Top of a pool robot's dry electronics box, which also carries the pump. Water outside, 3 m deep. 20,000 a year.

Datum: centre of the box's rim; x rearward, z up, mm.
- Rim 120 x 191, corners 5; a round gasket runs 0.9 outside that line.
- 3.5 screws at (6 and 52, ±101.7), (±66.2, ±28 and ±84); 3.8 pegs at (29, ±101.7).
- Pump axis at (3, 0). Inside, seat at z = 69.6: aluminium heat plate 102 x 120 x 2, centred on the axis, and under it the motor with 22 pilot, 4 long, four M3 on a 28 circle at 45°; 28 W of heat.
- Outside, seat at z = 82.6: seal carrier with 36.8 spigot, O-ring 36 x 2, 3.5 screws at radius 25.5, 0°, 100°, 260°.
- Duct: 3.5 screws at radius 51, 60°, 180°, 300°, z = 84.
- Sockets: M16 at (43.5, 73); M12 at (43.5, -73), (19, ±79).

The cover must stay flat at its seal, hold a motor true to a shaft seal and stand 0.03 N/mm² from outside. PBT with 30 % glass is stiff, takes up little water and keeps its size when warm. All the bosses and seats come from one injection mould, parted on the sealing face.

The wall is 3.4 mm. As a clamped plate 113 mm wide, the top sees about 0.5 x 0.03 x (113/3.4)² = 17 N/mm² before its holes are counted. Two ribs across the top and three on each long wall stiffen it.

The rim widens by 5 mm into a flat land over the gasket. Twelve lugs take the screws and two more the pegs. The water's pressure helps to close this joint.

Motor pilot and seal carrier share one stepped bore, 22.1 and 37.2 mm, so both centre on the same axis. A 45 mm collar carries the O-ring's seat. Three bosses lift the duct clear of the top, so that water can flow in under it and cool the cover.

CAD program (CadQuery, mm):

```python
"""Box cover, drawn where it sits in the robot: the centre of its rim, the brief's datum, lies at (-74, 0, 112)."""

import math
import cadquery as cq

SIDES = (-1, 1)  # left, right
DRAFT = 0.6  # degrees, on hidden walls
PUMP_X = -71
BOX_X, BOX_HALF, BOX_Z, BOX_WALL, BOX_R = (-134, -14), 95.5, (42, 112, 185), 3.4, 5
GROOVE = (3.8, 2.4)
LUG, BOX_SCREW_OUT, BOX_SCREW_X, BOX_SCREW_Y, BOX_DOWEL_X, BOX_DOWEL_D = (8, 7.4), 6.2, (-68, -22), (-84, -28, 28, 84), -45, 3.8
PUMP_Z = BOX_Z[2] - BOX_WALL
PORT_Z, PORT_D, PORT_BORE, O_RING = 13, 45, 37.2, (36, 2)  # the shaft's exit, its height measured from the inside of the wall
EAR_R, EAR_ANGLES = 25.5, (0, 100, 260)
PILOT_HOLE = 22.1
MOTOR_PCD = 28
MOTOR_HOLE = 3.4
DUCT_LEG_R = 51
DUCT_LEGS = (60, 180, 300)
SUPPLY_AT = (-30.5, 73)
PROBE_AT = (-30.5, -73)
LAMP_SOCKET = (-55, 79)
SCREW = {2.9: (2.3, 3.2, 6.2), 3.5: (2.7, 3.9, 7.4), 4.2: (3.3, 4.6, 8.6), 4.8: (3.8, 5.2, 9.8)}
BOX_MID = sum(BOX_X) / 2


def slope(degrees):
    return math.tan(math.radians(degrees))


def polar(r, degrees, about=(0, 0)):
    return about[0] + r * math.cos(math.radians(degrees)), about[1] + r * math.sin(math.radians(degrees))


def both(points):
    """Each place (x, y) and its mirror image across the robot's middle."""
    return [(x, s * y) for x, y in points for s in SIDES]


def spread(places, body):
    """A copy of the body at each place."""
    return cq.Workplane("XY").pushPoints(places).eachpoint(lambda at: body.val().moved(at))


def peg(d, z0, z1, draft):
    """A round boss or hole along z, from z0, where it is d across, to z1, toward which it widens by draft."""
    high = abs(z1 - z0)
    cone = cq.Solid.makeCone(d / 2, d / 2 + high * slope(draft), high, cq.Vector(0, 0, z0), cq.Vector(0, 0, z1 - z0))
    return cq.Workplane(obj=cone)


def pilot(d, mouth, end):
    """The drafted hole in which a screw of diameter d forms its thread."""
    return peg(SCREW[d][0] + 0.1, mouth, end, -0.5)


def block(a, b, z0, z1, draft, r=0):
    """A rib, block or pocket along z, from z0, where it is a by b with corners r, to z1, toward which it widens by draft.

    Its wide end is the lower one."""
    high = abs(z1 - z0)
    grow = high * slope(max(draft, 0))
    plan = cq.Sketch().rect(a + 2 * grow, b + 2 * grow)
    if r:
        plan = plan.vertices().fillet(r + grow).reset()
    return cq.Workplane("XY", origin=(0, 0, min(z0, z1))).placeSketch(plan).extrude(high, taper=abs(draft))


def box_block(grow, z0, z1, draft):
    """The plan of the box, grown all round, drawn from z0 to z1."""
    a, b = BOX_X[1] - BOX_X[0] + 2 * grow, 2 * (BOX_HALF + grow)
    return block(a, b, z0, z1, draft, BOX_R + grow).translate((BOX_MID, 0, 0))


def port(root):
    """The collar and screw bosses round a shaft's exit; z = 0 on the inside of the box, and they start at root."""
    collar = peg(PORT_D, PORT_Z, root, DRAFT)
    ear = block(13, 8, PORT_Z, root, DRAFT, 3.9).translate((EAR_R - 2.5, 0, 0))
    for angle in EAR_ANGLES:
        collar = collar.union(ear.rotate((0, 0, 0), (0, 0, 1), angle))
    return collar


def port_bore():
    """The bore with the O-ring's seat."""
    seat = O_RING[0] / 2 + O_RING[1]
    return (
        cq.Workplane("XZ")
        .polyline([(0, -0.5), (PILOT_HOLE / 2, -0.5), (PILOT_HOLE / 2, BOX_WALL), (PORT_BORE / 2 - 0.1, BOX_WALL), (PORT_BORE / 2, PORT_Z - 2.7),
                   (seat, PORT_Z - 2.7), (seat, PORT_Z - 0.4), (seat + 0.4, PORT_Z), (0, PORT_Z)])
        .close()
        .revolve(360, (0, 0, 0), (0, 1, 0))
    )


_, split, top = BOX_Z
pump_place = (PUMP_X, 0, PUMP_Z)
side_screws = both([(x, BOX_HALF + BOX_SCREW_OUT) for x in BOX_SCREW_X])
end_screws = [(x, y) for x in (BOX_X[0] - BOX_SCREW_OUT, BOX_X[1] + BOX_SCREW_OUT) for y in BOX_SCREW_Y]
box_dowels = both([(BOX_DOWEL_X, BOX_HALF + BOX_SCREW_OUT)])
ears = [polar(EAR_R, a) for a in EAR_ANGLES]
motor_screws = [polar(MOTOR_PCD / 2, 45 + 90 * k) for k in range(4)]
duct_legs = [polar(DUCT_LEG_R, a, (PUMP_X, 0)) for a in DUCT_LEGS]
socket_holes = [(SUPPLY_AT, 16), (PROBE_AT, 12), *((at, 12) for at in both([LAMP_SOCKET]))]

cover = box_block(0, split, top, -DRAFT)
cover = cover.union(box_block(GROOVE[0] + 1.2, split, split + 4, -1))
cover = cover.union(spread(end_screws, block(LUG[0], LUG[1], split, split + 4, -1, 2)))
cover = cover.union(spread(side_screws + box_dowels, block(LUG[1], LUG[0], split, split + 4, -1, 2)))

# Ribs against the pressure of 3 m of water
wall_rib = (
    cq.Workplane("XY", origin=(0, 0, split + 3))
    .rect(9, 2.6)
    .workplane(offset=top - split - 7)
    .rect(2, 1.4)
    .loft(ruled=True)
)
cover = cover.union(spread([(x, y) for x in BOX_X for y in (-52, 0, 52)], wall_rib))
top_rib = block(BOX_X[1] - BOX_X[0] - 6, 2, top + 5, top - 1, 1)
cover = cover.union(spread([(BOX_MID, y) for y in (-50, 50)], top_rib))

cover = cover.union(port(1).translate(pump_place))

# Bosses for the duct's screws
foot = top + 11
cover = cover.union(spread(duct_legs, peg(SCREW[3.5][2], foot, top - 1, DRAFT)))
cover = cover.cut(spread(duct_legs, pilot(3.5, foot, foot - 11.5)))
cover = cover.cut(spread(duct_legs, peg(3.5, foot, foot - 0.5, -45)))

cover = cover.cut(box_block(-BOX_WALL, split, top - BOX_WALL, -DRAFT))

# The holes for the shaft, the motor and the seal carrier's screws
cover = cover.cut(port_bore().translate(pump_place))
motor_holes = cq.Workplane("XY", origin=(0, 0, -0.5)).pushPoints(motor_screws).circle(MOTOR_HOLE / 2).extrude(5)
cover = cover.cut(motor_holes.translate(pump_place))
cover = cover.cut(spread([(PUMP_X + x, y) for x, y in ears], pilot(3.5, PUMP_Z + PORT_Z, PUMP_Z + 2.2)))

# Clearance holes for the box's screws and dowels
rim = cq.Workplane("XY", origin=(0, 0, split))
cover = cover.cut(rim.pushPoints(side_screws + end_screws).circle(SCREW[3.5][1] / 2).extrude(4))
cover = cover.cut(rim.pushPoints(box_dowels).circle((BOX_DOWEL_D + 0.2) / 2).extrude(4))

for at, d in socket_holes:
    cover = cover.cut(cq.Workplane("XY", origin=(*at, top - 5)).circle((d + 0.3) / 2).extrude(6))

result = cover
```
